- Sealed body round the zoom camera of a pipe robot, swinging 100 degrees each way in a fork.
- Datum: swing axis (crosswise) and lens axis.
- Camera: 32 mm wide, 41.5 mm high, from 33 mm ahead to 18 mm behind the axis. Its two brackets, 14 mm wide, reach 26.1 mm above and below the lens axis and need a seat 26 mm ahead.
- Fork: inner faces 25.5 mm from the middle. Round each trunnion a PTFE washer, 20 mm across, stands out of the arm to 25.1 mm from the middle. A fixed barrel begins 39 mm behind the axis.
- Trunnions: 8.96 mm, reaching in to 17 mm from the middle, each with an O-ring 23.1 mm out. They must be locked from the front. Wires come through the right one.
- Front ring: 64 mm across, thread M58 x 1, seating 28 mm ahead.
- A lamp board is fixed 39 mm ahead.
- Gas at 1 bar, sewage, knocks. 200 a year.

The front ring's thread, seal land and seat are all round, so the pod is turned from 6061-T6, 64 mm across. The flats, rooms and trunnion bores are milled afterwards, the bores in line.

Flats 25 mm from the middle leave 0.5 mm to each arm, but only 0.1 mm to its washer. The back is domed and stays within 37 mm of the swing axis, so it clears the barrel at every angle.

The camera's room is 33 x 42.5 mm, with round reliefs in the corners for the block's square edges. Behind it a smaller room takes the plug. A 13 mm duct beside the camera leads the wires forward from the trunnion to the lamp board.

Set screws lock the trunnions through long holes from the front face, which the front ring then seals off. Behind the thread an O-ring lies in a 60 mm land. The thinnest wall, about 1 mm, is between the bracket pocket and the thread's undercut.

CAD program (build123d, mm):

```python
"""Pod."""

from build123d import *

FORE = (-1, 0, 0)
AFT = (1, 0, 0)
RIGHT = (0, 1, 0)
UP = (0, 0, 1)
SIDES = (-1, 1)
PITCH = {2: 0.4, 2.5: 0.45, 3: 0.5, 4: 0.7, 5: 0.8, 6: 1}
CLEARANCE = {2: 2.4, 2.5: 2.9, 3: 3.4, 4: 4.5, 5: 5.5, 6: 6.6}
GROOVE = {1: (1.4, 0.75), 1.5: (2.1, 1.15), 2: (2.7, 1.5)}  # by O-ring cord: width and depth, for a squeeze of 23 to 25%
TRUNNION_D = 9
TRUNNION_SET_Y = 19.8
TRUNNION_TAP = 12
POD_D, POD_Y, POD_FRONT, POD_FACE, POD_LAND, POD_THREAD = 64, 25, -28, -39, 60, 58
POD_DOME = [(32, 18), (26, 26), (17, 32)]
CAMERA = (32, 41.5)
CAMERA_FRONT = -33
CAMERA_REAR = 18
POD_ROOM, POD_FLOOR, POD_CORNER_D = [v + 1 for v in CAMERA], CAMERA_REAR + 0.5, 6
POD_CORNERS = [(a * (CAMERA[0] / 2 - 2), b * (CAMERA[1] / 2 - 2)) for a in SIDES for b in SIDES]
PLUG_ROOM, PLUG_FLOOR, POD_DUCT, POD_DUCT_D = (28, 26), 25, (14.5, -8.5), 13  # behind the camera and beside it
BRACKET, BRACKET_POCKET = (7, 14, 5.3), (16, 53)
CAMERA_SEAT = CAMERA_FRONT + BRACKET[0]
CAMERA_SCREWS = [(0, s * 23.5) for s in SIDES]
RING_SCREWS = [(s * 23.6, 0) for s in SIDES]
SINK = (Align.CENTER, Align.CENTER, Align.MAX)
CUT = Mode.SUBTRACT


def at(point, way=UP, x=None):
    """A place whose z points along way."""
    return Plane(origin=point, z_dir=way, x_dir=x or (RIGHT if way[0] else AFT)).location


def flank(points, y, sides=SIDES):
    """Places at (x, z) on the left and right faces, pointing outward."""
    return [at((x, s * y, z), (0, s, 0)) for s in sides for x, z in points]


def across(points, x, way):
    """Places at (y, z) on a face that looks fore or aft."""
    return [at((x, y, z), way) for y, z in points]


def bore(places, d, depth):
    with Locations(*places):
        Cylinder(d / 2, depth, align=SINK, mode=CUT)


def tapped(places, size, depth):
    """Blind thread, with the tap drill's run-out under it."""
    bore(places, size, depth)
    bore(places, size - PITCH[size], depth + 1.6 * PITCH[size])


def prism(sketch, axis, start, end, mode=Mode.ADD):
    """Extrudes a sketch in (y, z), (x, z) or (x, y) along "X", "Y" or "Z"."""
    plane = {"X": Plane.YZ.offset(start), "Y": Plane.XZ.offset(-start), "Z": Plane.XY.offset(start)}[axis]
    extrude(plane * sketch, end - start, dir={"X": AFT, "Y": RIGHT, "Z": UP}[axis], mode=mode)


def outline(points, radius=0):
    """Closed polygon, rounded by one radius or by one for each corner."""
    radii = radius if isinstance(radius, list) else [radius] * len(points)
    with BuildSketch(mode=Mode.PRIVATE) as sketch:
        area = sum(a[0] * b[1] - b[0] * a[1] for a, b in zip(points, points[1:] + points[:1]))
        Polygon(*(points if area > 0 else points[::-1]), align=None)
        for point, r in zip(points, radii):
            if r:
                fillet(sketch.vertices().sort_by_distance((*point, 0))[0], r)
    return sketch.sketch


def plan(half, radius=0):
    """Outline in (x, y), the same left and right."""
    return outline(half + [(x, -y) for x, y in half[::-1]], radius + radius[::-1] if isinstance(radius, list) else radius)


def pad(size, radius=0, centre=(0, 0)):
    return outline([(centre[0] + a * size[0] / 2, centre[1] + b * size[1] / 2) for a, b in ((-1, -1), (1, -1), (1, 1), (-1, 1))], radius)


def notch(r, z, width, depth):
    """Points of a groove in a turned profile that runs toward +z; z is its middle."""
    return [(r, z - width / 2), (r - depth, z - width / 2), (r - depth, z + width / 2), (r, z + width / 2)]


def turned(profile, axis=Axis.Z):
    """Revolves (radius, length) points; a third number chamfers that corner, a negative one rounds it."""
    points = [p[:2] if axis == Axis.Z else p[1::-1] for p in profile]
    with BuildSketch(mode=Mode.PRIVATE) as sketch:
        add(outline(points))
        for point, p in zip(points, profile):
            if len(p) > 2:
                (chamfer if p[2] > 0 else fillet)(sketch.vertices().sort_by_distance((*point, 0))[0], abs(p[2]))
    revolve(Plane.XZ * sketch.sketch, axis)


land, thread = (POD_LAND - 0.06) / 2, POD_THREAD / 2
set_screws = [(s * TRUNNION_SET_Y, 0) for s in SIDES]
with BuildPart() as pod:
    turned([(0, POD_FACE), (thread, POD_FACE, 0.7), (thread, POD_FRONT - 6.3), (thread - 0.8, POD_FRONT - 6.3), (thread - 0.8, POD_FRONT - 4.5), (land, POD_FRONT - 4.5),
            *notch(land, POD_FRONT - 2.2, *GROOVE[1.5]), (land, POD_FRONT), (POD_D / 2, POD_FRONT), *[(*p, -12) for p in POD_DOME], (0, POD_DOME[-1][1])], Axis.X)
    for s in SIDES:
        prism(plan([(POD_FRONT + 1, POD_D), (POD_D, POD_D)]), "Y", s * POD_Y, s * POD_D, CUT)
    prism(pad(POD_ROOM, 6.5), "X", POD_FACE, POD_FLOOR, CUT)
    bore(across(POD_CORNERS, POD_FACE, FORE), POD_CORNER_D, POD_FLOOR - POD_FACE)
    prism(pad(PLUG_ROOM, 6.5), "X", POD_FACE, PLUG_FLOOR, CUT)
    bore(across([POD_DUCT], POD_FACE, FORE), POD_DUCT_D, PLUG_FLOOR - POD_FACE)
    prism(pad(BRACKET_POCKET, 2.1), "X", POD_FACE, CAMERA_SEAT, CUT)
    bore(flank([(0, 0)], POD_Y), TRUNNION_D, POD_Y)
    with Locations(*flank([(0, 0)], POD_Y)):
        Cone(TRUNNION_D / 2 - 0.5, TRUNNION_D / 2 + 0.5, 1, align=SINK, mode=CUT)  # leads the O-ring in
    bore(across(set_screws, POD_FACE, FORE), CLEARANCE[3], -POD_FACE - TRUNNION_TAP)
    bore(across(set_screws, POD_FACE, FORE), 3, -POD_FACE)
    tapped(across(CAMERA_SCREWS, CAMERA_SEAT, FORE) + across(RING_SCREWS, POD_FACE, FORE), 2, 5.8)

result = pod.part
```
